- Leads spirit vapour from the top of a boiler to a jet pipe, and carries the boiler.
- Datum: the boiler's centre. All pieces lie in one vertical plane.
- Start: an upward-facing socket on the boiler's axis, 6.6 mm across and 5.5 mm deep, its floor 36.1 mm up.
- Support: an arm with a vertical saddle, hollowed to 6.6 mm diameter, that meets the tube's back 62 mm behind, from 10.5 to 24.5 mm up.
- End: the jet pipe's shoulder, 32.2 mm behind and 36.6 mm down. The pipe points forward and 20 degrees down, and has a 4.2 mm spigot, 5 mm long.
- To be cleared: the boiler (33.1 mm radius), a valve on its back reaching 46 mm from the centre, and a filler cap 24 mm across, 54 mm behind, whose top comes to 36 mm down.
- Highest point: at most 79 mm up.
- Loads: 2 N of boiler; 4 bar test; vapour at 0.2 bar.
- 300 a year.

The ends and the arm fix a path like a question mark: up, over, down behind the boiler, and forward under it. The span of 62 mm gives the arch a radius of 31 mm. I use the same radius for the lower bend of 70 degrees, so one former does both. At 4.8 tube diameters, annealed brass C260 bends without flattening much.

The tube is 6.5 mm outside with a 1.2 mm wall. The boiler's weight bends it by 2 × 62 = 124 N mm, which gives 124/22.7 = 5.5 MPa. At 4 bar the hoop stress is under 1 MPa.

Straight lengths of 8.6, 48.8 and 10 mm serve the socket, the arm and the jet pipe. The last end is drilled to 4.3 mm, 5.5 mm deep, for the spigot and its solder. The arch tops out 79 mm above the boiler's centre, just at the limit, and the lower bend passes above the filler cap.

The part in OpenSCAD (millimetres):

```openscad
// Vapour tube. The origin is at the lamp's foot, under the filler cap: the boiler's centre is at (0, -54, 141), and forward is -y.

$fn = 192;
eps = 0.01;

HEIGHT = 220;
SOLDER_GAP = 0.1;  // on a diameter
BOILER_Y = -54;
BOILER_Z = 141;
BOILER_R = 31;
BOILER_T = 0.8;
SEAL_T = 1;
GLAND_L = 0.8;
COLLAR_D = 13;
COLLAR_H = 8;
FLANGE_R = BOILER_R - BOILER_T - SOLDER_GAP / 2;  // the flanges of bush and valve lap the inside of the shell
BUSH_H = 4;
BUSH_Z = sqrt(pow(FLANGE_R, 2) - pow(COLLAR_D / 2, 2));
SEAL_Z = BUSH_Z + BUSH_H - GLAND_L;
COLLAR_Z = SEAL_Z + SEAL_T;
COLLAR_SOCKET_L = 5.5;
TUBE_D = 6.5;  // one section up to the jet pipe, which carries the taper
TUBE_WALL = 1.2;
TUBE_BEND = 31;
TUBE_START_Z = BOILER_Z + COLLAR_Z + COLLAR_H - COLLAR_SOCKET_L;
ARCH_Z = HEIGHT - TUBE_D / 2 - TUBE_BEND;
LEG_Y = BOILER_Y + 2 * TUBE_BEND;
LEG_Z = 137;
TUBE_END_L = 10;
JET_DIP = 20;
PIPE_SPIGOT_D = 4.2;
PIPE_SPIGOT_L = 5;
JET_WAY = [0, -cos(JET_DIP), -sin(JET_DIP)];
BEND_END = [0, LEG_Y - TUBE_BEND * (1 - sin(JET_DIP)), LEG_Z - TUBE_BEND * cos(JET_DIP)];
TUBE_END = BEND_END + JET_WAY * TUBE_END_L;

// Length of a twist drill's point.
function point_length(d) = d / 2 / tan(59);

// A blind hole with its drill point, from the mouth up along z.
module drilled(d, depth) {
    rotate_extrude()
        polygon([[0, -eps], [d / 2, -eps], [d / 2, depth], [0, depth + point_length(d)]]);
}

// Places children at the tube's end, with z pointing back into the tube.
module mouth() {
    translate(TUBE_END) rotate([JET_DIP - 90, 0, 0]) children();
}

// A bend in the YZ plane about (y, z), from angle start through sweep.
module bend(d, y, z, start, sweep) {
    translate([0, y, z])
        rotate([90, 0, 90])
            rotate(start)
                rotate_extrude(angle = sweep)
                    translate([TUBE_BEND, 0]) circle(d = d);
}

// A round rod along the tube's path, longer by extra at both ends.
module path_rod(d, extra = 0) {
    translate([0, BOILER_Y, TUBE_START_Z - extra])
        cylinder(d = d, h = ARCH_Z - TUBE_START_Z + extra + eps);
    bend(d, BOILER_Y + TUBE_BEND, ARCH_Z, 0, 180);
    translate([0, LEG_Y, LEG_Z - eps])
        cylinder(d = d, h = ARCH_Z - LEG_Z + 2 * eps);
    bend(d, LEG_Y - TUBE_BEND, LEG_Z, JET_DIP - 90, 90 - JET_DIP);
    mouth()
        translate([0, 0, -extra])
            cylinder(d = d, h = TUBE_END_L + extra + eps);
}

module tube() {
    difference() {
        path_rod(TUBE_D);
        path_rod(TUBE_D - 2 * TUBE_WALL, eps);
        mouth() drilled(PIPE_SPIGOT_D + SOLDER_GAP, PIPE_SPIGOT_L + 0.5);  // sized for the jet pipe
    }
}

tube();
```
